Two upright plates, one each side, join a travelling floor plate to the foot of a router's bridge beam. The datum is the floor plate's underside at mid-length, with y along the travel. The floor plate is 25 mm thick, 400 mm long and 170 mm wide. The beam's foot reaches from y = −10 to 150: its lower part fits between the uprights from 350 to 375 mm height, and from y = 20 on its shoulder rests on them at 375 mm. A 10 mm web joins the pair at y = −30, from 45 to 340 mm high.

Fixed dust lips run alongside, 97 mm from the middle, their tops 30 mm below datum; their 3 mm thick feet reach inward to 80 mm on the wall's top, which is at −60 mm. Sheet covers close front and rear. Each upright takes 2.5 kN down and 2.4 kN along y; the push along y comes from the beam's middle, 540 mm above datum. Forty-eight a year.

Between the floor plate's edge at 85 mm and the dust lip at 97 mm there are 12 mm. A 10 mm S235 plate leaves 2 mm to run past the lip.

The plate is laser-cut, 400 mm long at the bottom and 160 mm at the top, with the unused upper corners cut away. Its lower edge hangs to −45 mm, overlapping the lip by 15 mm so that chips have no straight way in, and stays 12 mm above the lip's foot.

In its own plane, 2.4 kN at 540 mm gives 1.3 kN m. The weight, taken at the middle of the shoulder, y = 85, adds 0.2 when the push is rearward: 1.5 kN m, about 5.7 MPa across the 400 mm foot. The beam's weight rests on the top edge; the screws and the dowel there take the push along y and its tilt. Below, the plate only lies against the floor plate's side, so screws and dowels carry everything. An M8 screw of class 8.8, tightened to 25 N m, clamps with about 17 kN and holds 2.5 kN by friction on bare steel, so paint must be kept off where the two plates meet. The outer two, 370 mm apart, take 0.93 of the 1.5 kN m, and the middle one takes 2.5 of the 3.5 kN that weight and push make together. The two dowels, 140 mm apart, take the rest: about 4.6 kN each, or 163 MPa in shear. That is too much for soft pins, which are good for some 80 MPa; the pins must be hardened, ISO 8734, and those shear only beyond 15 kN. Three M8 holes and two reamed 6 mm dowel holes meet the floor plate; four and one meet the beam's foot. Six M5 threads in the front and rear edges hold the covers.

CAD program (build123d, mm):

```python
"""Pedestal side; y and z run from the datum, x from the middle of the plate's thickness, 90 mm out from the floor plate's middle."""

import math
from build123d import *

PED_LENGTH = 400
PED_SIDE = 10
PED_BASE = 25
PED_SKIRT = 45
PED_HEIGHT, PED_KNEE, PED_REAR_KNEE, PED_TOP_FRONT, PED_TOP_REAR = 375, 127, 300, -10, 150
PED_PROFILE = [(-PED_LENGTH / 2, -PED_SKIRT), (-PED_LENGTH / 2, PED_KNEE), (PED_TOP_FRONT, PED_HEIGHT), (PED_TOP_REAR, PED_HEIGHT), (PED_LENGTH / 2, PED_REAR_KNEE), (PED_LENGTH / 2, -PED_SKIRT)]
PED_LOW_SCREWS, PED_LOW_DOWELS, PED_HIGH_SCREWS, PED_HIGH_DOWEL = [-185, 0, 185], [-70, 70], [5, 40, 100, 135], 70
COVER_SCREW_LOW = 52
COVER_SCREW_KNEE = 25
COVER_SCREW_TOP = 30
DOWEL = 6
BEAM_FOOT_SPIGOT = 25
COARSE = {3: 0.5, 4: 0.7, 5: 0.8, 6: 1, 8: 1.25, 10: 1.5, 16: 2}
TAP_DRILL = {3: 2.5, 4: 3.3, 5: 4.2, 6: 5, 8: 6.8, 10: 8.5, 16: 14}
CLEARANCE = {3: 3.4, 4: 4.5, 5: 5.5, 6: 6.6, 8: 9, 10: 11, 16: 17.5}
BELOW = (Align.CENTER, Align.CENTER, Align.MAX)
RIGHT = (1, 0, 0)


def facing(point, normal, across=None):
    """A place on a face: its z points out of the material."""
    return Plane(origin=point, z_dir=normal, x_dir=across).location


def drill(places, diameter, depth):
    with Locations(*places):
        Cylinder(diameter / 2, depth, align=BELOW, mode=Mode.SUBTRACT)


def tap_blind(places, size, depth):
    drill(places, size, depth)
    drill(places, TAP_DRILL[size], depth + 3 * COARSE[size])


PED_HIGH_Z = PED_HEIGHT - BEAM_FOOT_SPIGOT / 2


def cover_screws(low, knee, top):
    """Places on the edge of a pedestal's side: point and outward normal, in y and z."""
    out = math.copysign(1, knee[0])
    way = (Vector(top) - Vector(knee)).normalized()
    normal = (out * way.Y, -out * way.X)
    on_slope = [Vector(knee) + way * COVER_SCREW_KNEE, Vector(top) - way * COVER_SCREW_TOP]
    return [((low[0], COVER_SCREW_LOW), (out, 0)), *[((p.X, p.Y), normal) for p in on_slope]]


FRONT_EDGE, REAR_EDGE = PED_PROFILE[:3], PED_PROFILE[:2:-1]


def cover_places(edge, xs, proud=0):
    return [facing((x, y + ny * proud, z + nz * proud), (0, ny, nz)) for (y, z), (ny, nz) in cover_screws(*edge) for x in xs]


with BuildPart() as side:
    with BuildSketch(Plane.YZ):
        Polygon(*PED_PROFILE[::-1], align=None)
    extrude(amount=PED_SIDE / 2, both=True)
    screws = [(y, PED_BASE / 2) for y in PED_LOW_SCREWS] + [(y, PED_HIGH_Z) for y in PED_HIGH_SCREWS]
    dowels = [(y, PED_BASE / 2) for y in PED_LOW_DOWELS] + [(PED_HIGH_DOWEL, PED_HIGH_Z)]
    drill([facing((PED_SIDE / 2, y, z), RIGHT) for y, z in screws], CLEARANCE[8], PED_SIDE)
    drill([facing((PED_SIDE / 2, y, z), RIGHT) for y, z in dowels], DOWEL, PED_SIDE)
    tap_blind(cover_places(FRONT_EDGE, [0]) + cover_places(REAR_EDGE, [0]), 5, 10)

result = side.part
```
